This part drives one rubber track of a walk-behind soil testing rig.

- Track: 60 mm pitch, carcass 12 mm thick, its middle line being the pitch line. Each pitch has a window 32 mm long and 17 mm wide. Guide horns stand 18 mm high on the inside, between one window and the next, in pairs 24 mm apart about the track's middle.
- The part runs on the track's middle plane. It sits on a steel hub with a 44 mm spigot, 28 mm long, against a 50 mm shoulder.
- The shaft turns at up to 101 rpm; the track may not exceed 1.0 m/s.
- Pull in the track: up to 4 kN, the rig's whole weight, possibly on one tooth.
- Mud, grit and water.
- 200 a year.

The speed limit sets the tooth count. Nine teeth at 60 mm pitch and 101 rpm give 0.91 m/s; ten would give 1.01. Nine pitches put the pitch line at a radius of 86 mm, so the carcass runs on an 80 mm rim.

The teeth reach 92 mm, flush with the outside of the carcass, so they fill the window without touching the ground. They taper from 22.5 mm at the rim to 12 mm and enter the 32 mm window freely.

One flat blank does all this, so it is laser cut from 12.7 mm S355. That leaves 2 mm each side in the window and over 5 mm to the horns. With 4 kN on one tooth's tip, 4,000 × 12 / 1,070 mm³ gives 45 MPa at its root.

The 44.2 mm bore slips over the spigot, and the plate is welded to the hub. Five 32 mm holes take out 0.4 kg.

The model, in FreeCAD:

```python
"""Track sprocket."""

import math
import FreeCAD as App
import Part
from FreeCAD import Vector

T13 = 12.7
FIT_UP = 0.2
CARCASS = 12
DRIVE_R = 80
DRIVE_TEETH = 9


def polar(r, angle):
    return (r * math.cos(math.radians(angle)), r * math.sin(math.radians(angle)))


def holes(d, *spots):
    return [Part.makeCylinder(d / 2, T13, Vector(x, y, -T13 / 2)) for x, y in (spots or [(0, 0)])]


def outline(points):
    """A plate through corners (x, y), or (x, y, radius) where they are rounded."""
    corners = [Vector(p[0], p[1], -T13 / 2) for p in points]
    plate = Part.Face(Part.makePolygon(corners + corners[:1])).extrude(Vector(0, 0, T13))
    for p in points:
        if len(p) > 2:
            corner = Vector(p[0], p[1], 0)
            edges = [e for e in plate.Edges if e.CenterOfMass.distanceToPoint(corner) < 1e-4]
            plate = plate.makeFillet(p[2], edges)
    return plate


disc = Part.makeCylinder(DRIVE_R, T13, Vector(0, 0, -T13 / 2))
tooth = outline([(DRIVE_R - 4, -13), (DRIVE_R + CARCASS, -6, 3), (DRIVE_R + CARCASS, 6, 3), (DRIVE_R - 4, 13)])
teeth = [tooth.rotated(Vector(0, 0, 0), Vector(0, 0, 1), 360 / DRIVE_TEETH * k) for k in range(DRIVE_TEETH)]
sprocket = disc.multiFuse(teeth).removeSplitter()

for hole in holes(32, *[polar(50, 72 * k) for k in range(5)]) + holes(44 + FIT_UP):
    sprocket = sprocket.cut(hole)

result = sprocket
Part.show(result)
```
